We need the panel that covers the rear half of a floor robot's deck; 200,000 a year. Datum: centre of the round control disc, on the deck's top; x right, y forward, z up.

- The shell's rim carries the panel at z 4. It crosses behind the deck at y -112 to -109, and there is none further back. Its outline, which the panel carries on to the tail, reaches 170.6 mm out at the sides and 169.1 at the tail, with corner arcs of radius 135.1 about (±28, -28).
- In front: a lid, edge y 12.6, top z 7, and the bumper's ends, from (±170, 0.5) to (±160.7, 12). The disc is 84 mm across.
- Curbs on the deck, up to 3.7 high, ring the disc and enclose x -9 to 54, y -88 to -66.
- Behind y -112 the deck drops to a slot floor at z -17, 2.5 thick. A lidar, whose head ends at z 2, looks out there: keep |x| under 20 and all behind y -136 clear.

People lift the robot by the panel's rear edge, with up to 100 N, and step on it.

The panel is a visible face that is also a handle. I mould it in PC-ABS, which is tough, 3 mm thick so that it ends flush with the lid.

Ribs 1.5 mm wide reach down to the deck and carry a foot's load into it. Their grid leaves out the places where the curbs stand.

Four hooks at the sides grip under the deck, but a thin barb should not carry the robot. So four steel posts, 6 mm thick, at (±26, -131) and (±90, -125), run 21 mm down to the slot's floor and are screwed from below, out of sight. They stand ahead of the lidar's view. Lifted 38 mm behind them, the panel levers on the rim 19 mm ahead: 100 × 57/19 = 300 N, or 7 MPa if only two posts take it.

Behind the deck, plastic alone can't be stepped on. A 700 N foot, spread over the 38 mm behind the posts, bends some 150 mm of bare skin to 700 × 19 × 6/(150 × 3²) = 59 MPa, past the 55 or so at which PC-ABS yields, and presses it on to the lidar's head 2 mm below. So a 1.5 mm steel plate lies flush in the skin's underside, from 2 mm short of the rear edge to y -103, and the posts are riveted into it and tapped M3. Four M3 × 8 screws, up through the deck at x ±26 and ±90, y -106, hold its front down against 700 × 19/25 = 532 N. The plate lies on 0.3 mm of glue, which keeps their tips off the 1.2 mm of skin above. The edge of this thin skin may show on the face; the first mouldings will tell.

Less two 4 mm rivet holes, the steel bears 700 × 19 × 6/(142 × 1.5²) = 250 MPa. The load gathers at the posts, so I take S500MC, which yields at twice that, and have it zinc-plated. Plate and posts add some 140 g.

The panel bears a foot there only with two changes beside it:

- I ask the shell's designer for four bosses on the deck under the front screws, 4 mm high and 10 wide, running from the rim forward to y -103.2, and for 3.6 mm holes for all eight screws. The inner two front screws pull the deck up with 532/2 = 266 N each, and 2.5 mm of plastic gives. So I also ask for the deck to be stiffened there, or tied down to the base, until it rises by no more than 0.1 mm.
- The two inner posts press on the slot's floor with 700 + 532 = 1232 N, too much for 2.5 mm of plastic, and a foot to one side loads the outer ones. I ask the base's designer to prop the floor under all four, round the screws' heads, and to lead the water hoses that cross there past the props. These may give 0.3 mm at 616 N each, play included. The plate's edge then sinks about 1 mm by bending, 0.3 × 63/25 = 0.76 mm with the props and 0.1 × 38/25 = 0.15 mm as the deck rises: 1.9 mm of the 2 mm above the lidar.

The cavity forms the show face, and two slides free the hooks' barbs.

The model, in FreeCAD:

```python
"""Rear panel, without its steel plate. The origin lies on the floor, 86 mm below the brief's datum."""

import math
import FreeCAD as App
import Part
from FreeCAD import Vector

DRAFT = 0.5
SHELL = 2.5
SKIN = 3
RIB = 1.5
half_width, tail, corner_r, corner_at = 175.5, 174, 140, 28
deck_z = 86
top_z = 93
under_deck = deck_z - SHELL
panel_z = top_z - SKIN
shoulder_y = -1
seam_y = 12
seam_gap = 0.3
lid_r = 159.5
panel_corner = 170
disc_r = 42
panel_ribs = ((62, 82, 102, 124), (-102, -60, -40, -20, 2))
panel_hooks = [(s * x, y) for x, y in ((150, -45), (132, -85)) for s in (-1, 1)]
steel_front = -103
steel_seat = 1.8  # the depth of the steel plate's seat: 1.5 of steel on 0.3 of glue
hook_w = 8
hook_t = 1.2
barb = 0.5


def polygon(*corners):
    return Part.Face(Part.makePolygon([*corners, corners[0]]))


def block(x0, x1, y0, y1, z0, z1):
    """A box, full size at z0 and narrowing by the draft towards z1."""
    inset = abs(z1 - z0) * math.tan(math.radians(DRAFT))
    low, high = (0, inset) if z1 > z0 else (inset, 0)
    # A wedge narrows along y, so it is drawn lying down and then stood up
    wedge = Part.makeWedge(x0 + low, min(z0, z1), -y1 + low, -y1 + high, x0 + high,
                           x1 - low, max(z0, z1), -y0 - low, -y0 - high, x1 - high)
    return wedge.rotated(Vector(0, 0, 0), Vector(1, 0, 0), 90)


def blend_centre(reach):
    """How far beyond the middle lies the centre of the long arc that runs through reach into both corner arcs."""
    return (2 * corner_at ** 2 - (reach - corner_r) ** 2) / (2 * (reach - corner_r - corner_at))


def rear_plan(inset, z):
    side, end = blend_centre(half_width), blend_centre(tail)
    a, b = (math.degrees(math.atan2(corner_at, corner_at + d)) for d in (side, end))
    up = Vector(0, 0, 1)
    arcs = [
        Part.makeCircle(half_width + side - inset, Vector(side, 0, z), up, 180 - a, 180 + a),
        Part.makeCircle(corner_r - inset, Vector(-corner_at, -corner_at, z), up, 180 + a, 270 - b),
        Part.makeCircle(tail + end - inset, Vector(0, end, z), up, 270 - b, 270 + b),
        Part.makeCircle(corner_r - inset, Vector(corner_at, -corner_at, z), up, 270 + b, 360 - a),
        Part.makeCircle(half_width + side - inset, Vector(-side, 0, z), up, -a, a),
    ]
    front = Part.makeLine(arcs[-1].Vertexes[-1].Point, arcs[0].Vertexes[0].Point)
    return Part.Wire(arcs + [front])


def rear_body(*levels):
    """The rear half, lofted through (z, inset) levels."""
    return Part.makeLoft([rear_plan(inset, z) for z, inset in levels], True, True)


def behind_seam(z0, z1, back=-200):
    """The plan behind the seam, with the slanted corners that the bumper's ends stand in."""
    right = [(200, back), (200, shoulder_y), (panel_corner, shoulder_y), (lid_r, seam_y)]
    corners = right + [(-x, y) for x, y in right[::-1]]
    return polygon(*(Vector(x, y, z0) for x, y in corners)).extrude(Vector(0, 0, z1 - z0))


def hook(x, y, root_z):
    """A catch that hangs through the deck and grips under it; its barb looks outward."""
    s, catch = math.copysign(1, x), under_deck - 0.05
    corners = [
        (x - s * (hook_t + 0.1), root_z),
        (x + s * 0.08, root_z),
        (x, catch),
        (x + s * (barb + 0.1), catch),
        (x + s * (barb + 0.09), catch - 0.5),
        (x - s * 0.2, catch - 2.4),
        (x - s * hook_t, catch - 2.4),
    ]
    section = polygon(*(Vector(px, y - hook_w, pz) for px, pz in corners))
    return section.extrude(Vector(0, 2 * hook_w, 0)).common(
        block(x - 5, x + 5, y - hook_w / 2, y + hook_w / 2, root_z, catch - 3))


panel = rear_body((panel_z, 5), (top_z - 0.6, 5.2), (top_z, 5.8)).common(behind_seam(panel_z, top_z))
panel = panel.cut(Part.makeCylinder(disc_r + seam_gap, SKIN + 2, Vector(0, 0, panel_z - 1)))

# A grid of ribs stands on the deck
(xs, ys), half = panel_ribs, RIB / 2
ribs = []
for x in xs:
    for rib_x in (-x, x):
        ribs.append(block(rib_x - half, rib_x + half, ys[0] - half, ys[-1] + half, panel_z + 1, deck_z))
for y in ys[:2]:
    ribs.append(block(-xs[-1], xs[-1], y - half, y + half, panel_z + 1, deck_z))
for y in ys[2:]:
    for x0, x1 in ((-xs[-1], -xs[0]), (xs[0], xs[-1])):
        ribs.append(block(x0, x1, y - half, y + half, panel_z + 1, deck_z))
hooks = [hook(x, y, panel_z + 0.5) for x, y in panel_hooks]
panel = panel.multiFuse(ribs + hooks).removeSplitter()

# Seat of the steel plate, which bears a foot behind the deck; its posts carry the robot when it is picked up by the lidar's slot
seat = rear_body((panel_z - 1, 7), (panel_z + steel_seat, 7.02)).common(
    block(-200, 200, -200, steel_front, panel_z - 1, top_z))
panel = panel.cut(seat)

result = panel.removeSplitter()
Part.show(result)
```
